A walking robot needs one housing for two jobs: holding a servo at each of four joints, and, empty, linking two brackets in each leg. That makes 30,000 a year.

Datum: the servo's shaft line, and the housing's outer floor at z = 0.

- Servo: case 23 × 12.2 mm, reaching 15.9 mm below its ears; ears 32 mm overall and 2.2 mm thick, with 2.1 mm holes 28 mm apart for 1.7 × 6 mm thread-forming screws. The shaft is 5.75 mm off centre, toward the end where the flat lead and its 7.6 × 2.5 mm plug leave, 11.5 mm below the ears.
- Pivot on the shaft line: an M3 stud enters 3.1 mm through the floor into a DIN 562 nut, 5.5 mm square and 1.8 mm thick.
- Mounting by one long side, and as a link by the floor too: at each, two M3 button-head screws, 11.5 mm apart, heads inside.
- A bracket sweeps round it with 24.7 mm inside radius, closing to 21.8 mm at the floor.
- As a link it lets a 1.2 mm thick flat lead out sideways, plug already fitted.
- Stall torque: 0.177 N m.

The servo hangs by its ears on the rim of an open box, 32.5 × 21 × 19.5 mm, moulded in ABS. The ends taper to 26.5 mm at the floor; straight ends would strike the bracket where it closes in.

The pocket is 25.2 mm long, so the servo can be swung in after its lead has gone through an end window. Ramps below the windows narrow it to 23.6 mm and centre the case. The ear screws stand 28.4 mm apart, at the outer edges of their holes, to leave more wall beside the pocket.

Two square recesses of 5.9 mm in the floor take either a screw's head or the pivot's nut. Under them the floor is 1.4 mm, and the servo's base, 0.4 mm above the nut, shuts it in. Channels let screw heads down to a 1.7 mm wall, and holes opposite admit the key. A 1.4 mm slit, open at the rim, lets a lead in sideways.

The model, in FreeCAD:

```python
"""Holder. Open box for a servo, or empty as the link between two brackets. It is bolted by a long wall, and as a link by its floor too.

The origin is the middle of the floor's outside; the shaft line is at x = 5.75 or -5.75, whichever way round the servo goes in.
"""

from math import radians, tan
import FreeCAD as App
import Part
from FreeCAD import Vector

PITCH = 11.5
M3_HOLE = 3.3
EAR_PILOT = 1.35
DRAFT = 0.6
SLOPE = tan(radians(DRAFT))
EDGE = 1.0
HOLD_TOP_L, HOLD_FLOOR_L, HOLD_W, HOLD_H = 32.5, 26.5, 21, 19.5
HOLD_R, HOLD_FLOOR, HOLD_WEB = 4, 3.4, 1.4  # the floor at the nuts' collars, and under and beside the nuts
FLOOR_POCKET, COLLAR_T = 5.9, 1.2  # square, for an ISO 7380 head or a DIN 562 nut
POCKET_L, POCKET_W = 25.2, 12.5  # the servo is swung in, lead first, with its lead through the window
BED_L, BED_TOP = 23.6, 7  # ramps below the windows centre the servo on the floor
SCREW_PITCH, PILOT_DEPTH = 28.4, 4.4  # the ear screws stand at the outer edges of the ears' holes
HOLD_SEAT = 1.7  # wall under the screw heads
CHANNEL_W = 7.4
WINDOW_W, WINDOW_H, WINDOW_Z, WINDOW_EDGE = 8.5, 8.4, 9.9, 0.6
SLIT = 1.4
VENT_D, VENT_X, VENT_Y = 1.2, 10.5, 5.2


def row(count, pitch):
    return [(k - (count - 1) / 2) * pitch for k in range(count)]


def drafted_block(length, width, z, height, x=0, y=0, slope=SLOPE):
    """Block up or down from a rectangle at z, widening upwards."""
    low, high = sorted((0, height))
    x1, x2 = length / 2 + low * slope, length / 2 + high * slope
    y1, y2 = width / 2 + low * slope, width / 2 + high * slope
    block = Part.makeWedge(-x1, z + low, -y1, -y2, -x2, x1, z + high, y1, y2, x2)
    block = block.rotated(Vector(0, 0, 0), Vector(1, 0, 0), 90)
    return block.translated(Vector(x, y, 0))


def rounded_rectangle(length, width, radius, z):
    x, y = length / 2 - radius, width / 2 - radius
    centres = [(x, y), (-x, y), (-x, -y), (x, -y)]
    arcs = [Part.makeCircle(radius, Vector(cx, cy, z), Vector(0, 0, 1), 90 * k, 90 * (k + 1))
            for k, (cx, cy) in enumerate(centres)]
    edges = []
    for arc, following in zip(arcs, arcs[1:] + arcs[:1]):
        edges += [arc, Part.makeLine(arc.valueAt(arc.LastParameter), following.valueAt(following.FirstParameter))]
    return Part.Wire(edges)


BOLTS = row(2, PITCH)

profile = Part.makePolygon([
    Vector(-HOLD_FLOOR_L / 2, -HOLD_W / 2, 0),
    Vector(HOLD_FLOOR_L / 2, -HOLD_W / 2, 0),
    Vector(HOLD_TOP_L / 2, -HOLD_W / 2, HOLD_H),
    Vector(-HOLD_TOP_L / 2, -HOLD_W / 2, HOLD_H),
    Vector(-HOLD_FLOOR_L / 2, -HOLD_W / 2, 0),
])
holder = Part.Face(profile).extrude(Vector(0, HOLD_W, 0))
holder = holder.makeFillet(HOLD_R, [e for e in holder.Edges if abs(e.CenterOfMass.z - HOLD_H / 2) < 0.01])
holder = holder.makeFillet(EDGE, [e for e in holder.Edges if e.CenterOfMass.z < 0.01 or e.CenterOfMass.z > HOLD_H - 0.01])

# Windows
growth = 7 * tan(radians(1))
window = Part.makeLoft([
    rounded_rectangle(WINDOW_W, WINDOW_H, 1, 0),
    rounded_rectangle(WINDOW_W + 2 * growth, WINDOW_H + 2 * growth, 1 + growth, 7),
], True, True)
window = window.rotated(Vector(0, 0, 0), Vector(1, 1, 1), 120)  # x to y, y to z, z to x
window = window.translated(Vector(BED_L / 2 - 1, 0, WINDOW_Z))
holder = holder.cut(window).cut(window.rotated(Vector(0, 0, 0), Vector(0, 0, 1), 180))
ends = [face for face in holder.Faces if len(face.Wires) > 1]
holder = holder.makeFillet(WINDOW_EDGE, [
    edge for face in ends for wire in face.Wires if not wire.isSame(face.OuterWire) for edge in wire.Edges
])

# Pocket, with channels for the screw heads and a slit through which a link holder lets the ankle's lead out
seat = HOLD_W / 2 - HOLD_SEAT - (HOLD_H / 2 - HOLD_FLOOR) * SLOPE
sections = ((HOLD_FLOOR, BED_L), (BED_TOP, POCKET_L), (HOLD_H, POCKET_L + 2 * (HOLD_H - BED_TOP) * SLOPE))
points = [Vector(length / 2, -HOLD_W / 2, z) for z, length in sections]
points += [Vector(-length / 2, -HOLD_W / 2, z) for z, length in reversed(sections)]
pocket = Part.Face(Part.makePolygon(points + points[:1])).extrude(Vector(0, HOLD_W, 0))
pocket = pocket.common(drafted_block(HOLD_TOP_L, POCKET_W, HOLD_FLOOR, HOLD_H))
holder = holder.cut(pocket)
for x in BOLTS:
    holder = holder.cut(drafted_block(CHANNEL_W, 2 * seat, HOLD_FLOOR, HOLD_H, x))
holder = holder.cut(drafted_block(SLIT, HOLD_W, HOLD_FLOOR, HOLD_H, 0, HOLD_W / 2))
holder = holder.removeSplitter()

# the floor is cored round its nut collars
depth = HOLD_FLOOR - HOLD_WEB
core = drafted_block(BED_L, POCKET_W, HOLD_FLOOR, -depth)
for x in BOLTS:
    core = core.fuse(drafted_block(CHANNEL_W, 2 * seat, HOLD_FLOOR, -depth, x))
core = core.removeSplitter()
collar_l = FLOOR_POCKET + 2 * COLLAR_T
collar = Part.makeLoft([
    rounded_rectangle(collar_l + 2 * depth * SLOPE, collar_l + 2 * depth * SLOPE, COLLAR_T + depth * SLOPE, HOLD_WEB),
    rounded_rectangle(collar_l, collar_l, COLLAR_T, HOLD_FLOOR),
], True, True)
for x in BOLTS:
    core = core.cut(collar.translated(Vector(x, 0, 0)))
holder = holder.cut(core).removeSplitter()

# lead-in
lead_slope = tan(radians(35))
holder = holder.cut(drafted_block(POCKET_L - 0.2, POCKET_W, HOLD_H - 0.6, 0.6, slope=lead_slope))
holder = holder.cut(drafted_block(SLIT, HOLD_W, HOLD_H - 0.6, 0.6, 0, HOLD_W / 2, lead_slope))

for x in BOLTS:
    # the far pair lets the key through
    holder = holder.cut(Part.makeCylinder(M3_HOLE / 2, 2 * HOLD_W, Vector(x, -HOLD_W, HOLD_H / 2), Vector(0, 1, 0)))
    holder = holder.cut(Part.makeCylinder(M3_HOLE / 2, HOLD_FLOOR, Vector(x, 0, 0)))
for x in (-VENT_X, VENT_X):
    for y in (-VENT_Y, VENT_Y):
        holder = holder.cut(Part.makeCylinder(VENT_D / 2, HOLD_FLOOR, Vector(x, y, 0)))

# pockets for a screw's head, or for the pivot's nut, which the servo shuts in
for x in BOLTS:
    holder = holder.cut(drafted_block(FLOOR_POCKET, FLOOR_POCKET, HOLD_FLOOR, -depth, x))

for x in row(2, SCREW_PITCH):
    holder = holder.cut(Part.makeCone(EAR_PILOT / 2, EAR_PILOT / 2 - PILOT_DEPTH * SLOPE, PILOT_DEPTH,
                                      Vector(x, 0, HOLD_H), Vector(0, 0, -1)))

result = holder.removeSplitter()
Part.show(result)
```
